- Closes the gear room of a small servo and hangs it in a model aircraft; 100,000 a year, dry to damp air.
- Datum (mm): output axis x = y = 0, z from the servo's base.
- Body below: joint at z 15.8, 19.8 x 8.2, x −15.7 to 4.1; its tower has radius 3.53. Its lip enters the cover at the far end from the output, up to z 16.4, with outer faces at x −15.05 and y 3.45.
- Airframe: panel against z 15.8, 1.7 screws at x 6.1 and −17.7.
- Output: 6.84 wheel up to z 21.4; bush 5.29 x 1.2 from z 21.5. Horn sweeps above z 23.6.
- Pin 1.2 at (−4.5, 0), tip z 22.6: bush 3.0 x 1.0 from z 21.55; 6.81 wheels to z 18.4, then a 2.96 pinion to z 21.4.
- Pin 0.8 at (−8.66, −0.58), top at z 20.1; 5.61 wheel up to z 16.95, then a 2.22 pinion to z 18.45, floating 0.15.
- M1 screws from below: (−14.65, −3.05), tip z 17.8; (−7.9, 3.05), tip z 19.3, pulling up to 80 N.
- Horn load: 14 N along x at z 25.2.

The second screw settles the inside. Only 3.71 − 2.805 − 0.5 = 0.41 separates it from the 5.61 wheel, too little for a threaded wall. It therefore runs in an open groove up to z 17.3 and bites in a full boss above, 2.0 long. I expect about 100 N there, to be tested.

The wall round the output wheel is 0.5, so I mould the cover in unfilled PA6. It parts at the joint, with 0.5° of draft on the sides.

Ears 0.8 thick and 27.8 overall carry 2.0 holes. The horn load lifts one screw by 14 x 9.4 / 23.8 = 5.5 N. At 2.0 from the case that bends the ear to 5.5 x 2.0 / 0.86 = 13 MPa.

Bush seats of 5.20 and 2.94 give press fits. The 0.8 pin slips into a deep boss with 0.005 of play. The highest boss ends at z 23.5, just under the horn.

CAD program (CadQuery, mm):

```python
"""Top cover."""

from math import asin, cos, degrees, hypot, radians, sin, tan
import cadquery as cq

LENGTH, WIDTH, CORNER_R = 19.8, 8.2, 0.5
LEAD_END = WIDTH / 2
MOTOR_END = LEAD_END - LENGTH
MIDDLE = LEAD_END - LENGTH / 2
UPPER_SEAM, ROOF, TURRET_TOP = 15.8, 20.2, 23.0
TOP_BEVEL = (3.8, 1.9)
EAR_SPAN, EAR_WIDTH, EAR_T = 27.8, 8.1, 0.8
EAR_PITCH, EAR_HOLE = 23.8, 2.0  # for two 1.7 mm mounting screws
TURRET_R, LOBE_R, WAIST_R, WEB_TOP, WEB_STEP = 4.05, 2.5, 0.6, 21.4, 0.03
BLEND_R, BLEND_RUNOUT = 0.35, 60  # at the foot of turret and lobe, and the angle at which it runs out
RING_D, RING_H, RING_BORE = 6.2, 0.3, 4.2
BOSS_A_D, BOSS_B_D, BOSS_H = 2.1, 1.9, 0.5  # over the gear pins
DIMPLE_AT, DIMPLE_D, DIMPLE_DEPTH, DIMPLE_NUB = (-8.4, 1.3), 1.8, 0.12, 0.7
PIP_D, PIP_H = 0.6, 0.05
EDGE_R = 0.2
DRAFT = 0.5
WALL = 0.6
INNER_R = 0.25
LEAD_IN, ROOM = 0.15, 0.1  # chamfers, and the gap between parts that must not touch
CEILING = ROOF - WALL
SCREWS = [(-14.65, -3.05), (-7.9, 3.05)]
SCREW_LENGTHS = (17, 18.5)  # each has 2 mm of thread: the first from the seam up, the second in a boss above the third wheel
SCREW_D = 1.0
HEAD_SEAT = 0.8
SCREW_HOLE, PILOT_D, PILOT_EXTRA, COLUMN_R = 1.1, 0.8, 0.5, 1.05
MESHES = {1: (0.15, 9, 36), 2: (0.15, 12, 44), 3: (0.15, 20, 36), 4: (0.15, 12, 44), 5: (0.2, 12, 33)}
SHIFT = 0.4
WHEEL_ADDENDUM = {1: 1.1, 2: 1.1, 3: 1.1, 4: 1.1, 5: 1.0}
CENTRES = {n: m * (pinion + wheel) / 2 for n, (m, pinion, wheel) in MESHES.items()}
B_ANGLE = 188  # direction from pin A to pin B


def polar(start, distance, angle):
    return (start[0] + distance * cos(radians(angle)), start[1] + distance * sin(radians(angle)))


OUTPUT = (0, 0)
PIN_A = polar(OUTPUT, CENTRES[5], 180)
PIN_B = polar(PIN_A, CENTRES[4], B_ANGLE)
PINS = {"A": dict(at=PIN_A, d=1.2, length=9, foot=13.6, press=0.03), "B": dict(at=PIN_B, d=0.8, length=6, foot=14.1, press=0.02)}
PIN_GAP = 0.1
PIN_SLIP, PIN_LEAD_IN = 0.005, 0.08  # of its upper end in its seat
PIN_BUSH_D, PIN_BUSH_L, PIN_BUSH_PRESS, PIN_B_SEAT = 3.0, 1.0, 0.06, 18.6
PIN_BOSS_R = 1.1  # round the upper end of the 0.8 pin, under the ceiling
GEARS = {
    1: dict(pin=PINS["B"], z=14.95, length=1.4, face=0.5),
    2: dict(pin=PINS["A"], z=15.7, length=1.5, face=0.4),
    3: dict(pin=PINS["B"], z=16.35, length=2.1, face=0.6),
    4: dict(pin=PINS["A"], z=17.2, length=4.2, face=1.2),
}
TIP_ROOM = 0.2
STACK_FLOAT = PIN_B_SEAT - GEARS[3]["z"] - GEARS[3]["length"]
SCREW_BOSS_FOOT = GEARS[3]["z"] + GEARS[3]["face"] + STACK_FLOAT + TIP_ROOM  # where the long screw's thread begins
TIP = 26.2
WHEEL_Z = 19.4
BUSH_D = 5.2
BUSH_L = 1.2
BUSH_Z = 21.5
TURRET_CEILING, TURRET_ROOM_R, LOBE_ROOM_R = 21.55, 3.55, 1.8


def lean(height, angle=DRAFT):
    """How far a drafted wall moves in over that height."""
    return height * tan(radians(angle))


def cylinder(at, z, radius, height):
    return cq.Workplane("XY", origin=(*at, z)).circle(radius).extrude(height)


def cone(at, z, bottom, top, height):
    return cq.Workplane(obj=cq.Solid.makeCone(bottom, top, height, cq.Vector(*at, z), cq.Vector(0, 0, 1)))


def drafted(outline, start, end, angle=DRAFT):
    """The outline, a function of its inset, drawn from one height to another with its sides leaning in."""
    far = outline(lean(abs(end - start), angle)).moved(cq.Location((0, 0, end - start)))
    return cq.Workplane("XY", origin=(0, 0, start)).placeSketch(outline(0), far).loft(ruled=True)


def rounded_rectangle(at, length, width, corner):
    return cq.Sketch().rect(length, width).vertices().fillet(corner).moved(cq.Location((*at, 0)))


def case_outline(inset, corner=CORNER_R):
    """The case in plan, so far inside its outline at the upper seam."""
    return rounded_rectangle((MIDDLE, 0), LENGTH - 2 * inset, WIDTH - 2 * inset, corner)


def corner_land(inset):
    """A round land about the first case screw, run out into the nearest walls."""
    x, y = SCREWS[0]
    shift = COLUMN_R - WIDTH / 4
    side = WIDTH / 2 - 2 * inset
    return rounded_rectangle((x + shift, y + shift), side, side, COLUMN_R - inset)


def side_land(inset):
    """A round land about the second case screw, run out into the nearest wall."""
    x, y = SCREWS[1]
    return cq.Sketch().slot(WIDTH / 2, 2 * (COLUMN_R - inset), 90).moved(cq.Location((x, y + WIDTH / 4, 0)))


def screw_groove(inset):
    """Beside the wheels the long screw lies free in a groove between two cheeks, open towards the gears."""
    x, y = SCREWS[1]
    r, w = SCREW_HOLE / 2 - inset, COLUMN_R - inset
    cheek = y - SCREW_D / 2 - inset
    mouth = y - SCREW_D / 2 - COLUMN_R + inset
    return (
        cq.Sketch()
        .segment((x - r, cheek), (x - r, y))
        .arc((x - r, y), (x, y + r), (x + r, y))
        .segment((x + r, y), (x + r, cheek))
        .segment((x + r, cheek), (x + w, cheek))
        .segment((x + w, cheek), (x + w, mouth))
        .segment((x + w, mouth), (x - w, mouth))
        .segment((x - w, mouth), (x - w, cheek))
        .segment((x - w, cheek), (x - r, cheek))
        .assemble()
    )


def wheel_tip(mesh):
    module, _, teeth = MESHES[mesh]
    return module * (teeth + 2 * (WHEEL_ADDENDUM[mesh] - SHIFT))


def bevel_wedge(inset=0.0):
    """What the bevel takes off the top corner at the motor end; with inset, its inner face."""
    along, up = TOP_BEVEL
    reach = 2 + inset * hypot(along, up) / (along * up)
    return (
        cq.Workplane("XZ")
        .polyline([(MOTOR_END - along, ROOF + up), (MOTOR_END + along * reach, ROOF + up), (MOTOR_END - along, ROOF - up * reach)])
        .close()
        .extrude(WIDTH, both=True)
    )


def web_corners(inset):
    """The web runs along the common tangents of turret and lobe."""
    slant = 90 + degrees(asin((TURRET_R - LOBE_R) / CENTRES[5]))
    return [polar(OUTPUT, TURRET_R - inset, slant), polar(PIN_A, LOBE_R - inset, slant),
            polar(PIN_A, LOBE_R - inset, -slant), polar(OUTPUT, TURRET_R - inset, -slant)]


def web_outline(inset):
    corners = web_corners(inset)
    return cq.Sketch().polygon([*corners, corners[0]])


def blend_outline(inset):
    """Turret, lobe and web in one."""
    a, b, c, d = web_corners(inset)
    return (
        cq.Sketch()
        .segment(a, b)
        .arc(b, (PIN_A[0] - LOBE_R + inset, 0), c)
        .segment(c, d)
        .arc(d, (TURRET_R - inset, 0), a)
        .assemble()
    )


def make_turret():
    height = TURRET_TOP - CEILING
    turret = cone(OUTPUT, CEILING, TURRET_R, TURRET_R - lean(height), height).union(
        cone(PIN_A, CEILING, LOBE_R, LOBE_R - lean(height), height)
    )
    turret = turret.edges().filter(lambda e: e.BoundingBox().zlen > WALL and abs(e.Center().y) > 1).fillet(WAIST_R)
    return turret.faces(">Z").edges().fillet(EDGE_R)


def make_blend():
    """The blend runs out where the turret is flush with the sides."""
    blend = drafted(lambda d: blend_outline(2 * WEB_STEP + d), CEILING, ROOF + 2 * BLEND_R)
    blend = blend.union(cylinder(OUTPUT, ROOF - ROOM, WIDTH, ROOM))
    foot = blend.faces("|Z").faces(">Z[-2]").val().innerWires()[0]
    blend = blend.newObject(foot.Edges()).fillet(BLEND_R)
    return blend.intersect(
        drafted(lambda d: case_outline(ROOM + d, WIDTH / 4 - d), ROOF - ROOM, ROOF + 2 * BLEND_R, BLEND_RUNOUT)
    )


def make_room():
    """The gear room, with its screw bosses, bush seats and pin holes"""
    room = drafted(lambda d: case_outline(WALL + d, INNER_R - d), UPPER_SEAM, CEILING)
    room = room.faces(">Z").edges().fillet(LEAD_IN)
    for land in (corner_land, side_land):
        room = room.cut(drafted(land, UPPER_SEAM, CEILING, -DRAFT))
    room = room.cut(bevel_wedge(WALL))
    room = room.union(drafted(screw_groove, SCREW_BOSS_FOOT, UPPER_SEAM, -DRAFT))

    wheel_room = wheel_tip(3) / 2 + TIP_ROOM + lean(SCREW_BOSS_FOOT - UPPER_SEAM)
    for at, radius, start, end in ((PIN_B, wheel_room, UPPER_SEAM, SCREW_BOSS_FOOT), (PIN_A, TURRET_ROOM_R, UPPER_SEAM, WHEEL_Z),
                                   (OUTPUT, TURRET_ROOM_R, UPPER_SEAM, TURRET_CEILING), (PIN_A, LOBE_ROOM_R, CEILING, TURRET_CEILING)):
        room = room.union(cone(at, start, radius, radius - lean(end - start), end - start))

    room = room.union(cylinder(OUTPUT, TURRET_CEILING, BUSH_D / 2, BUSH_Z + BUSH_L - TURRET_CEILING))
    room = room.union(cone(OUTPUT, TURRET_CEILING, BUSH_D / 2 + ROOM, BUSH_D / 2, ROOM))
    room = room.union(cylinder(OUTPUT, TURRET_CEILING, RING_BORE / 2, TIP - TURRET_CEILING))

    seat = (PIN_BUSH_D - PIN_BUSH_PRESS) / 2
    room = room.union(cylinder(PIN_A, TURRET_CEILING, seat, PIN_BUSH_L))
    room = room.union(cone(PIN_A, TURRET_CEILING, seat + PIN_LEAD_IN, seat, PIN_LEAD_IN))

    room = room.cut(cylinder(PIN_B, PIN_B_SEAT, PIN_BOSS_R, CEILING - PIN_B_SEAT))
    seat = (PINS["B"]["d"] + PIN_SLIP) / 2
    room = room.union(cone(PIN_B, PIN_B_SEAT, seat + PIN_LEAD_IN, seat, PIN_LEAD_IN))

    for pin, z, play in ((PINS["A"], TURRET_CEILING, ROOM), (PINS["B"], PIN_B_SEAT, PIN_SLIP)):
        room = room.union(cylinder(pin["at"], z, (pin["d"] + play) / 2, pin["foot"] + pin["length"] + PIN_GAP - z))
    for at, length, foot in zip(SCREWS, SCREW_LENGTHS, (UPPER_SEAM, SCREW_BOSS_FOOT)):
        room = room.union(cylinder(at, foot, PILOT_D / 2, HEAD_SEAT + length + PILOT_EXTRA - foot))
        room = room.union(cone(at, foot, SCREW_HOLE / 2, PILOT_D / 2, LEAD_IN))
    return room


def make_top_cover():
    web = drafted(lambda d: web_outline(WEB_STEP + d), CEILING, WEB_TOP)
    web = web.faces(">Z").edges("not |Y").fillet(EDGE_R)

    ears = (
        cq.Workplane("XY", origin=(MIDDLE, 0, UPPER_SEAM))
        .slot2D(EAR_SPAN, EAR_WIDTH)
        .extrude(EAR_T)
        .faces(">Z")
        .edges()
        .fillet(EDGE_R)
    )
    ears = ears.cut(
        cq.Workplane("XY", origin=(MIDDLE, 0, UPPER_SEAM))
        .rarray(EAR_PITCH, 1, 2, 1)
        .circle(EAR_HOLE / 2)
        .extrude(EAR_T)
    )

    cover = drafted(lambda d: case_outline(d, CORNER_R - d), UPPER_SEAM, ROOF).cut(bevel_wedge())
    cover = cover.edges().filter(lambda e: e.BoundingBox().zmin > UPPER_SEAM + EAR_T).fillet(EDGE_R)
    cover = cover.union(make_turret()).union(web).union(ears)
    cover = cover.union(make_blend())

    dimple = (
        cq.Workplane("XY", origin=(*DIMPLE_AT, ROOF))
        .circle(DIMPLE_D / 2)
        .circle(DIMPLE_NUB / 2)
        .extrude(-DIMPLE_DEPTH)
    )
    cover = cover.cut(dimple)
    cover = cover.union(cone(SCREWS[1], ROOF, PIP_D / 2, PIP_D / 4, PIP_H))

    for at, z, diameter, height in ((OUTPUT, TURRET_TOP, RING_D, RING_H), (PIN_A, TURRET_TOP, BOSS_A_D, BOSS_H), (PIN_B, ROOF, BOSS_B_D, BOSS_H)):
        boss = cylinder(at, z - EDGE_R, diameter / 2, height + EDGE_R)
        cover = cover.union(boss.faces(">Z").edges().fillet(EDGE_R))

    return cover.cut(make_room())


result = make_top_cover()
```
